Please design the upper half of a drone's folding arm, which holds the motor. Origin: hinge axis at ground level, +x toward the rotor, mm.
- Lower half: joins at z 15.8, 6 wide, channel 3.9 wide with its floor at z 13.3. It offers a springy loop round the rotor axis (inner radius 4.35, open ±25°, band underside z 18.3) and a hexagonal socket, 1.3 across flats, at (8.8, −1.1).
- Motor: 6 × 15, axis x 17, top z 22.35; the line must see that it is home. Propeller hub from z 23.9.
- Body: a disc at z 18.7 covers the knuckle, with guides of radius 3.6 inside and room to 4.95 inboard. A sprung nose, radius 0.45, z 18, sits at 180° open and 67° after the 113° swing. Open stop, shared with the lower half: 225°, radius 4.95 to 6.
- Two 0.5 leads leave through the hinge.

Load: 10 N up or sideways at the motor. 800,000 a year.

At 800,000 a year this is an ABS injection moulding, parted at z 15.8. Under the barb, which widens upward, the parting steps up to z 17.85, so that the lower mould half forms its underside without a slide.

The knuckle is 9.5 across and open through its middle, so the leads can rise inside it. It ends at z 18.6, 0.1 under the disc. Two 120° grooves, 0.3 deep, take the sprung nose at each end of the swing. A flange of radius 5.9 meets the open stop; 170 N·mm at about 5.4 is 31 N, which the lower half's flange shares.

The 8.4 pod has a 6.2 seat with four vee ribs standing in to 5.8, which the motor flattens by 0.1 each. Four windows between them show the can and open upward, so they need no slides.

A barb stands 0.33 past the loop's inner radius, with its top 0.15 under the band so that it snaps home. A 1.4 dowel bites in the 1.3 hexagon. A tongue at x 5.9 keeps the leads on the channel floor.

The model, in FreeCAD:

```python
"""Arm."""

import math
import FreeCAD as App
import Part
from FreeCAD import Vector

ARM_LENGTH = 17                # hinge to rotor
FOLD = 113                     # degrees, anticlockwise, from open to stowed
WALL = 0.95                    # a little over the least that fills in ABS
DRAFT = 1
LEAN = math.tan(math.radians(DRAFT))
PLAY = 0.1
LEAD_IN = 0.3
SKIRT_BOTTOM = 12.1
KNUCKLE_D, KNUCKLE_BORE = 9.5, 7.4
BEARING_LAND = 1.1             # thickness of the lower half's floor
ARM_BOTTOM, ARM_SEAM, ARM_TOP = SKIRT_BOTTOM + PLAY, 15.8, 18.6
POST_BORE = 4.6
FLANGE_R = 5.9
FLANGE_TOP = 16.8
FLANGE_TO = 332
STOP_ANGLE = 225
GROOVE_DEPTH, GROOVE_ANGLE, GROOVE_ROOT_R = 0.35, 120, 0.3               # the vee, before its root is rounded; wide, so that the nose rides out of it dry
LABEL_DEPTH = 0.1
ARM_WIDTH, ARM_WALL = 6, 1.05
CHANNEL_ROOF = ARM_TOP - ARM_WALL
POD_D, POD_TOP = 8.4, 23.4
POD_HOLE = 3.9                 # small enough to leave a ring that fills
WINDOW_SILL, WINDOW_R, WINDOW_ANGLE = 19.6, 2.9, 48
POD_DIMPLE_R, POD_DIMPLE_D = 3, 0.9
LOOP_R = 4.35
LOOP_BAND = 1
LOOP_TOP = 19.3
BARB_REACH, BARB_ANGLE, BARB_SLOPE = 0.33, 19, 10        # its top slopes, too little to push the band off
BARB_ROOM = 0.15               # under the band, so that the loop snaps home before the seam is shut
BARB_TOP = LOOP_TOP - LOOP_BAND - BARB_ROOM
DOWEL_AT = (8.8, -1.1)
DOWEL_D = 1.4
DOWEL_LENGTH = 2
DOWEL_BOSS = 3.3
GRIP_X, GRIP_Y = 5.9, 0.6      # a tongue of the upper half holds the leads down on the lower half's floor
MOTOR_TOP = POD_TOP - ARM_WALL
MOTOR_ROOM = 6.2
MOTOR_SEAT, CRUSH_RIB, CRUSH_LENGTH = 5.8, 0.5, 1.8      # four vee ribs, which the can flattens by 0.1
LEAD_D = 0.5
LEAD_PITCH = 0.55

ORIGIN, UP = Vector(0, 0, 0), Vector(0, 0, 1)


def polar(radius, degrees):
    return radius * math.cos(math.radians(degrees)), radius * math.sin(math.radians(degrees))


def oblong(x0, x1, y0, y1):
    return [(x0, y0), (x1, y0), (x1, y1), (x0, y1)]


def outline(points, z):
    return Part.makePolygon([Vector(x, y, z) for x, y in points + points[:1]])


def inset(points, distance):
    """A convex, anticlockwise outline with its sides moved inward."""
    corners = []
    for before, at, after in zip(points[-1:] + points[:-1], points, points[1:] + points[:1]):
        u = Vector(at[0] - before[0], at[1] - before[1], 0).normalize()
        v = Vector(after[0] - at[0], after[1] - at[1], 0).normalize()
        shift = distance / (1 + u.dot(v))
        corners.append((at[0] - shift * (u.y + v.y), at[1] + shift * (u.x + v.x)))
    return corners


def prism(points, z0, z1, angle=DRAFT):
    """The outline at z0, drawn out to z1 and narrowing by the draft angle."""
    end = inset(points, abs(z1 - z0) * math.tan(math.radians(angle)))
    return Part.makeLoft([outline(points, z0), outline(end, z1)], True, True)


def spun(profile, start=30, end=390):
    """A profile of (radius, z) revolved about z; a full turn has its seam at the start angle."""
    wire = Part.makePolygon([Vector(r, 0, z) for r, z in profile + profile[:1]])
    return Part.Face(wire).rotated(ORIGIN, UP, start).revolve(ORIGIN, UP, end - start)


def pin(d, z0, z1, angle=DRAFT):
    """A round of diameter d at z0 that narrows toward z1."""
    return spun([(0, z0), (d / 2, z0), (d / 2 - abs(z1 - z0) * math.tan(math.radians(angle)), z1), (0, z1)])


def vee(angle, radius, length):
    """A vee that opens toward +x; its point is rounded about the origin."""
    point = Vector(-radius / math.sin(math.radians(angle / 2)), 0, 0)
    end0, end1 = [point + Vector(*polar(length, side * angle / 2)) for side in (-1, 1)]
    root0, root1 = [Vector(*polar(radius, side * (90 + angle / 2))) for side in (-1, 1)]
    return Part.Face(Part.Wire([
        Part.LineSegment(end0, root0).toShape(),
        Part.Arc(root0, Vector(-radius, 0, 0), root1).toShape(),
        Part.LineSegment(root1, end1).toShape(),
        Part.LineSegment(end1, end0).toShape(),
    ]))


def seat_radius(round_r):
    """From the hinge's axis to the centre of a round that lies in a groove."""
    return KNUCKLE_D / 2 - GROOVE_DEPTH + round_r / math.sin(math.radians(GROOVE_ANGLE / 2))


POD = Vector(ARM_LENGTH, 0, 0)


def beam(z1):
    return prism(oblong(0, ARM_LENGTH, -ARM_WIDTH / 2, ARM_WIDTH / 2), ARM_SEAM, z1)


def flange(z1):
    """One half's part of the flange that meets the open stop, from the seam to z1."""
    inner = KNUCKLE_BORE / 2 + LEAD_IN
    return spun([(inner, ARM_SEAM), (FLANGE_R, ARM_SEAM), (FLANGE_R - abs(z1 - ARM_SEAM) * LEAN, z1), (inner, z1)], STOP_ANGLE + 0.5, FLANGE_TO)


def detent_grooves():
    """One groove faces the sprung nose when the arm is open, the other when it is stowed."""
    profile = vee(GROOVE_ANGLE, GROOVE_ROOT_R, 3 * GROOVE_DEPTH)
    groove = profile.translated(Vector(seat_radius(GROOVE_ROOT_R), 0, ARM_BOTTOM)).extrude(Vector(0, 0, ARM_TOP - ARM_BOTTOM))
    return [groove.rotated(ORIGIN, UP, angle) for angle in (180 - FOLD, 180)]


def arm_room():
    """The leads' channel and the motor's seat in the upper half."""
    half, r, ribs = ARM_WIDTH / 2 - ARM_WALL, MOTOR_ROOM / 2, MOTOR_TOP - CRUSH_LENGTH
    channel = prism(oblong(POST_BORE / 2, ARM_LENGTH, -half, half), ARM_SEAM, CHANNEL_ROOF)
    channel = channel.cut(prism(oblong(0, GRIP_X, -ARM_WIDTH / 2, ARM_WIDTH / 2), CHANNEL_ROOF - 0.2, ARM_TOP))
    channel = channel.cut(pin(POD_D + PLAY, ARM_SEAM, ARM_TOP, -DRAFT).translated(POD))
    motor = spun([(0, ARM_SEAM), (r + 2 * PLAY, ARM_SEAM), (r + PLAY / 2, ARM_SEAM + LEAD_IN), (r - PLAY / 5, MOTOR_TOP), (0, MOTOR_TOP)])
    corners = [polar(CRUSH_RIB, angle) for angle in (0, 90, 180, 270)]
    rib = Part.Face(outline([(MOTOR_SEAT / 2 + CRUSH_RIB + x, y) for x, y in corners], WINDOW_SILL))
    rib = rib.extrude(Vector(0, 0, MOTOR_TOP - WINDOW_SILL))
    for angle in (0, 90, 180, 270):
        motor = motor.cut(rib.rotated(ORIGIN, UP, angle))
    # the ribs' lead-in
    motor = motor.fuse(spun([(0, WINDOW_SILL - LEAD_IN), (r, WINDOW_SILL - LEAD_IN), (r, WINDOW_SILL), (MOTOR_SEAT / 2 - PLAY / 5, ribs), (0, ribs)]))
    return channel, motor.removeSplitter().translated(POD)


def knuckle_bore():
    """The knuckle is open at its top and hollow down to the lower half's floor, so that the leads rise through its whole height."""
    r = KNUCKLE_BORE / 2
    return spun([(0, ARM_SEAM), (r - (ARM_TOP - ARM_SEAM) * LEAN, ARM_SEAM), (r, ARM_TOP - LEAD_IN), (r + 0.2, ARM_TOP), (0, ARM_TOP)])


def lead_grip():
    """A wall across the channel; its tongue enters the lower half and has a notch for both leads."""
    half, x0, x1, floor = ARM_WIDTH / 2 - ARM_WALL, GRIP_X - ARM_WALL / 2, GRIP_X + ARM_WALL / 2, ARM_BOTTOM + BEARING_LAND
    wall = prism(oblong(x0, x1, -half - PLAY, half + PLAY), ARM_SEAM, CHANNEL_ROOF, -DRAFT)
    tongue = prism(oblong(x0, x1, PLAY - half, half - PLAY), ARM_SEAM, floor + PLAY / 2, 0.6 * DRAFT)
    notch = prism(oblong(x0 - PLAY, x1 + PLAY, GRIP_Y - LEAD_PITCH - PLAY / 2, GRIP_Y + LEAD_PITCH + PLAY / 2), floor, floor + LEAD_D)
    return wall.fuse(tongue).removeSplitter().cut(notch)


def barb():
    root, tip = (POD_D - WALL) / 2, LOOP_R + BARB_REACH
    top = [(r, BARB_TOP + (LOOP_R - r) * math.tan(math.radians(BARB_SLOPE))) for r in (tip, root)]
    return spun([(root, ARM_SEAM), (POD_D / 2, ARM_SEAM), (tip, BARB_TOP - LEAD_IN), *top], -BARB_ANGLE, BARB_ANGLE)


def make_arm():
    pod = pin(POD_D, ARM_SEAM, POD_TOP)
    pod = pod.makeChamfer(LEAD_IN, [e for e in pod.Edges if e.CenterOfMass.z > POD_TOP - 0.01])
    arm = pin(KNUCKLE_D, ARM_SEAM, ARM_TOP)
    for piece in (beam(ARM_TOP), flange(FLANGE_TOP), pod.translated(POD), barb().translated(POD)):
        arm = arm.fuse(piece).removeSplitter()
    for hollow in (*arm_room(), knuckle_bore(), *detent_grooves()):
        arm = arm.cut(hollow)
    arm = arm.fuse(lead_grip()).removeSplitter()
    arm = arm.cut(pin(POD_HOLE, POD_TOP, MOTOR_TOP).translated(POD))
    window = pod_window()
    for angle in (45, 135, 225, 315):
        arm = arm.cut(window.rotated(ORIGIN, UP, angle).translated(POD))
    arm = arm.cut(pin(POD_DIMPLE_D, POD_TOP, POD_TOP - LABEL_DEPTH).translated(POD - Vector(POD_DIMPLE_R, 0, 0)))
    tip, boss = ARM_SEAM - DOWEL_LENGTH, DOWEL_BOSS / 2 - LEAD_IN
    # the seam is on the side that is sunk in the channel's wall
    dowel = spun([(0, tip), (DOWEL_D / 2 - 0.2, tip), (DOWEL_D / 2, tip + LEAD_IN), (DOWEL_D / 2, ARM_SEAM), (boss, ARM_SEAM),
                  (boss + PLAY / 2, CHANNEL_ROOF), (0, CHANNEL_ROOF)], -90, 270)
    return arm.fuse(dowel.translated(Vector(*DOWEL_AT))).removeSplitter()


def wedge(start, end, z0, z1, reach=POD_D):
    """A sector about the pod's axis between two angles, drafted from z0 to z1."""
    return prism([(0, 0), polar(reach, start), polar(reach, end)], z0, z1)


def pod_window():
    window = wedge(-WINDOW_ANGLE / 2, WINDOW_ANGLE / 2, POD_TOP, WINDOW_SILL)
    return window.cut(pin(2 * WINDOW_R, POD_TOP, WINDOW_SILL, -DRAFT))


result = make_arm()
Part.show(result)
```
